Inside a robot's torso, three identical levels carry a power board and two computers of 0.55 kg each, and brace the side walls. Datum is the middle of the level. The walls' inner faces stand 107 mm to each side and have 3.4 mm holes 45 mm ahead and behind. A thin back sheet lies 60 mm behind, with 3.4 mm holes in the middle and 57 mm to each side, and the back cover is screwed on at 34 mm to each side. Boards and computers have M3 threads on a 95 mm square. A computer's case, 108 mm from front to rear and 114 mm across, lies flat on its level. Fans, or a sensor, sit 83 mm to each side on a 32 mm square of screws, and a fan blows through 37 mm. Air and cable bundles have to pass from level to level. Three in each robot make 600 a year.

The load is small, about 16 N even at three times gravity, so the holes decide this part. It has to take screws in its edges, and 6 mm is the least that leaves 1.5 mm of metal on each side of an M3 thread. It is 6061 plate, milled from above, with the edge threads cut in a jig, then anodised.

All three levels share one pattern, so there is one piece to make and stock, and each level leaves some holes empty. Clearance holes on the 95 mm square let screws come up from below into a computer or board pillar. The fan places are tapped.

An 82 x 108 mm window lightens the middle and lets air through under the power board. A computer's case covers it, so on those two levels the air passes by the 37 mm holes and by four windows of 28 x 32 mm beside the fan places, which also let cables pass. They stop 2 mm short of the side threads' ends. What is left is a frame of about 0.18 kg that still ties both walls and the back sheet together.

The model, in build123d:

```python
"""Shelf. X points ahead; the origin is in the middle of the underside, so the edge threads lie at z = 3."""

import math
from build123d import *

CLEAR = {2.5: 2.9, 3: 3.4, 4: 4.5, 5: 5.5, 6: 6.6, 8: 9}
FRAME_Y = 107
SHELF_Z, SHELF_T, SHELF_HALF = (176, 256, 336), 6, 60
SHELF_PATTERN, FAN_PATTERN, FAN_Y = 95, 32, 83
SHELF_SCREWS = [(x, z + SHELF_T / 2) for x in (-45, 45) for z in SHELF_Z]
BACK_SCREWS = [(y, SHELF_Z[k] + SHELF_T / 2) for y in (-34, 34) for k in (1, 2)]
WEB_SHELF_SCREWS = (-57, 0, 57)
EDGE_THREAD = 9  # depth of the M3 holes in the rear edge
CUT = Mode.SUBTRACT


def view(axis, level):
    return {"z": Plane.XY.offset(level), "y": Plane.XZ.offset(-level), "x": Plane.YZ.offset(level)}[axis]


def pad(sketch, axis, start, end, mode=Mode.ADD, draft=0):
    """Extrudes a sketch from start to end along the axis; with draft it narrows on the way."""
    way = Vector(*(float(axis == a) for a in "xyz")) * math.copysign(1, end - start)
    faces = [face if face.normal_at().dot(way) > 0 else -face for face in (view(axis, start) * sketch).faces()]
    extrude(faces, abs(end - start), dir=way, taper=draft, mode=mode)


def discs(d, *centres):
    with BuildSketch(mode=Mode.PRIVATE) as sketch:
        with Locations(*(centres or [(0, 0)])):
            Circle(d / 2)
    return sketch.sketch


def holes(d, centres, axis, start, end):
    pad(discs(d, *centres), axis, start, end, CUT)


def polar(radius, angle, centre=(0, 0)):
    return centre[0] + radius * math.cos(math.radians(angle)), centre[1] + radius * math.sin(math.radians(angle))


def circle_of(d, count, first=0, centre=(0, 0)):
    return [polar(d / 2, first + 360 * k / count, centre) for k in range(count)]


def square_of(side, centre=(0, 0)):
    return circle_of(side * math.sqrt(2), 4, 45, centre)


def closed(corners):
    """A sketch through corners in turn; each is one point, or the three points of an arc."""
    edges = []
    for here, after in zip(corners, corners[1:] + corners[:1]):
        if len(here) == 3:
            edges.append(Edge.make_three_point_arc(*here))
        if (after[0] - here[-1]).length > 1e-6:
            edges.append(Edge.make_line(here[-1], after[0]))
    face = Face(Wire(edges))
    return Sketch([face if face.normal_at().Z > 0 else -face])


def outline(*points):
    """A polygon through (u, v) or (u, v, corner radius)."""
    corners = []
    for k, p in enumerate(points):
        here = Vector(*p[:2])
        if len(p) < 3 or not p[2]:
            corners.append([here])
            continue
        a, b = ((Vector(*q[:2]) - here).normalized() for q in (points[k - 1], points[(k + 1) % len(points)]))
        half = math.acos(a.dot(b)) / 2
        corners.append([here + a * (p[2] / math.tan(half)), here + (a + b).normalized() * (p[2] / math.sin(half) - p[2]), here + b * (p[2] / math.tan(half))])
    return closed(corners)


def rect(u0, u1, v0, v1, radius=0):
    return outline((u0, v0, radius), (u1, v0, radius), (u1, v1, radius), (u0, v1, radius))


with BuildPart() as shelf:
    pad(rect(-SHELF_HALF, SHELF_HALF, -FRAME_Y, FRAME_Y, 3), "z", 0, SHELF_T)
    pad(rect(-41, 41, -54, 54, 14), "z", 0, SHELF_T, CUT)
    holes(CLEAR[3], square_of(SHELF_PATTERN), "z", 0, SHELF_T)
    for side in (1, -1):
        holes(37, [(0, side * FAN_Y)], "z", 0, SHELF_T)
        holes(3, square_of(FAN_PATTERN, (0, side * FAN_Y)), "z", 0, SHELF_T)
        for way in (1, -1):
            pad(rect(way * 25, way * 53, side * 62, side * 94, 7), "z", 0, SHELF_T, CUT)
        holes(3, [(x, SHELF_T / 2) for x in {x for x, _ in SHELF_SCREWS}], "y", side * FRAME_Y, side * (FRAME_Y - 11))
    holes(3, [(y, SHELF_T / 2) for y in {*WEB_SHELF_SCREWS, *(y for y, _ in BACK_SCREWS)}], "x", -SHELF_HALF, EDGE_THREAD - SHELF_HALF)

result = shelf.part
```
